Inside the silicone palm of a massage robot, something must carry the fingertip end so that it yields a little but doesn't fold, under up to 60 N on its very end and through endless strokes. It lies on a flat plastic seat that supports it up to x = 47 mm from the palm's stud, an 11.8 mm pin at the origin to which it is joined. Four screw heads, 7 mm across, stand 2 mm out of the seat at (±23, 0) and (0, ±18) mm and should key it. At this level the silicone reaches at least to x = 90 mm in front, to x = -48 mm behind and 42 mm to each side, and 10 mm of it must cover every edge; 100 a year.

The tip should spring, so a flat leaf is enough. Stainless 301, rolled hard, gives high strength as bought and can't rust inside the silicone.

The leaf is 1 mm thick and ends at x = 78 mm, which leaves at least 12 mm of silicone in front. It tapers from a heel of 26 mm radius to a tip of 14 mm, as the bending moment falls toward the end. Where it leaves the seat it is 34 mm wide: 6 × 60 × 31 / (34 × 1²) = 328 MPa, low for hard 301. The end gives by 2 to 3 mm, as the leaf also bends between stud and seat edge.

Four 7.6 mm holes drop over the screw heads, so the leaf can neither slide nor turn. A 12 mm hole takes the stud. Two 4 mm holes near the tip let the silicone flow through and lock on.

It is laser cut, then tumbled: a sharp edge would cut the silicone from inside.

The part in OpenSCAD (millimetres):

```openscad
// Palm blade. The spring leaf that carries the palm's tip: 60 N on its very end give 330 MPa where
// it leaves the seat, whose face lies at z = 12. Its edges are tumbled round

$fn = 96;

stud_r = 6;
plate_t = 6;
tongue_h = 6;
blade_t = 1;
blade_tip = 64;
blade_tip_r = 14;
blade_heel = -8;
blade_heel_r = 26;
blade_keys = [[60, 0], [69, 0]];  // the silicone keys through these holes
blade_key_d = 4;

plate_screws = [[23, 0], [0, 18], [-23, 0], [0, -18]];
blade_z = plate_t + tongue_h;
key_r = 3.8;

module blade_outline() {
    difference() {
        hull() {
            translate([blade_heel, 0]) circle(blade_heel_r);
            translate([blade_tip, 0]) circle(blade_tip_r);
        }
        for (p = blade_keys) translate(p) circle(d = blade_key_d);
        for (p = plate_screws) translate(p) circle(key_r);
        circle(stud_r);
    }
}

translate([0, 0, blade_z])
    linear_extrude(blade_t)
        blade_outline();
```
